The bare front edge of a drone's carbon floor plate splits when it hits a gate. A guard is needed for it.

- Datum: frame centre, x to starboard, y forward.
- Plate: 2.5 mm thick. Its nose runs from (±17.1, 80.6), with 3.5 mm corner radii, to a shallow crown at (0, 82.7). The sides run straight back.
- Two M3 screws from below at (±13.5, 76) pass through the guard and the plate into metal frames. They must stay tight for the life of the guard.
- The ground is 4.5 mm below the plate, and screw heads are 1.65 mm high.
- The top face of the plate must stay free.
- Knocks, wet grass and grit.
- 1,500 a year, replaceable with a hex key.

A guard has to give, while its screws need something that does not. TPU takes the knocks, and metal takes the clamping force.

The piece is injection moulded as a 2 mm floor under the plate with a lip round its edge. The lip is about 1.4 mm thick, stands 0.2 mm off the plate and ends level with its top face. With the screw heads, the floor takes 3.65 mm of the 4.5 mm to the ground.

Each screw hole is 5 mm wide for an aluminium sleeve 1.5 mm long, under a 7 mm steel washer in a recess 0.5 mm deep. Sleeve and washer together match the floor's thickness, so the screw clamps metal on the plate and the soft material cannot creep and loosen it. The washer holds the floor by a 1 mm ring round each sleeve.

A rounded tongue, 9 mm wide, carries the floor back round the screws. The lip and the floor's edges have 1° of draft; the screw seats are straight. Everything opens up or down, so the mould needs no slides.

The part in FreeCAD (millimetres):

```python
"""Bumper. A lip round the nose, on a floor that lies under the front plate."""

import math
import FreeCAD as App
import Part
from FreeCAD import Vector

PLATE_T = 2.5
CAGE_X = 13.5
BUMPER_SCREW = 76
FRONT_NOSE = [(0, 82.7, 20), (17.1, 80.6, 3.5)]
DRAFT = 1
BUMPER_WALL, BUMPER_FLOOR, BUMPER_END = 1.7, 2, 73
BUMPER_PLAY = 0.2
BUMPER_TONGUE = 9  # width of the floor round its screws
PLAIN_WASHER_T = 0.5
PLAIN_WASHER_SEAT = 7.3
SLEEVE_D = 5


def pairs(*places):
    """Starboard places with their twins to port."""
    return [(side * x, y) for x, y in places for side in (1, -1)]


BUMPER_HOLES = pairs((CAGE_X, BUMPER_SCREW))


def rounded(corners, z):
    """A closed wire at height z through corners (x, y, radius)."""
    points = [Vector(x, y, z) for x, y, r in corners]
    edges, ends = [], []
    for i, (x, y, r) in enumerate(corners):
        p = points[i]
        if not r:
            ends.append((p, p, None))
            continue
        u = (points[i - 1] - p).normalize()
        v = (points[(i + 1) % len(points)] - p).normalize()
        half_angle = u.getAngle(v) / 2
        reach = r / math.tan(half_angle)
        middle = p + (u + v).normalize() * (r / math.sin(half_angle) - r)
        ends.append((p + u * reach, p + v * reach, middle))
    for i, (start, end, middle) in enumerate(ends):
        if middle is not None:
            edges.append(Part.Arc(start, middle, end).toShape())
        edges.append(Part.LineSegment(end, ends[(i + 1) % len(ends)][0]).toShape())
    return Part.Wire(edges)


def whole(half):
    """The corners of a symmetric outline from its starboard half."""
    return half + [(-x, y, r) for x, y, r in reversed(half) if x]


def nose_outline(grow, end, z):
    """The front plate's nose, grown all round, back to the given end."""
    (_, tip_y, tip_r), (x, y, r) = FRONT_NOSE
    slope = (tip_y - y) / x
    lift = grow * math.hypot(1, slope)
    return rounded(whole([(0, tip_y + lift, tip_r + grow), (x + grow, y + lift - slope * grow, r + grow), (x + grow, end, 0)]), z)


def nose(grow, z, height, taper):
    """A drafted block on the nose's outline, narrower at the top if taper is positive."""
    inset = height * math.tan(math.radians(taper))
    bottom = nose_outline(grow, BUMPER_END, z)
    top = nose_outline(grow - inset, BUMPER_END + inset, z + height)
    return Part.makeLoft([bottom, top], True, True)


def slot(length, radius, y, z):
    """A slot's wire, with length between the centres of its ends."""
    x = length / 2
    return Part.Wire([
        Part.LineSegment(Vector(-x, y - radius, z), Vector(x, y - radius, z)).toShape(),
        Part.Arc(Vector(x, y - radius, z), Vector(x + radius, y, z), Vector(x, y + radius, z)).toShape(),
        Part.LineSegment(Vector(x, y + radius, z), Vector(-x, y + radius, z)).toShape(),
        Part.Arc(Vector(-x, y + radius, z), Vector(-x - radius, y, z), Vector(-x, y - radius, z)).toShape(),
    ])


bumper = nose(BUMPER_WALL, 0, BUMPER_FLOOR + PLATE_T, DRAFT)
bumper = bumper.cut(nose(BUMPER_PLAY, BUMPER_FLOOR, PLATE_T, -DRAFT))

# Seats of the two sleeves and their washers
inset = BUMPER_FLOOR * math.tan(math.radians(DRAFT))
tongue = Part.makeLoft([
    slot(2 * CAGE_X, BUMPER_TONGUE / 2, BUMPER_SCREW, 0),
    slot(2 * CAGE_X, BUMPER_TONGUE / 2 - inset, BUMPER_SCREW, BUMPER_FLOOR),
], True, True)
bumper = bumper.fuse(tongue).removeSplitter()
for x, y in BUMPER_HOLES:
    bumper = bumper.cut(Part.makeCylinder(SLEEVE_D / 2, BUMPER_FLOOR + PLATE_T, Vector(x, y, 0)))
    bumper = bumper.cut(Part.makeCylinder(PLAIN_WASHER_SEAT / 2, PLAIN_WASHER_T, Vector(x, y, 0)))

result = bumper
Part.show(result)
```
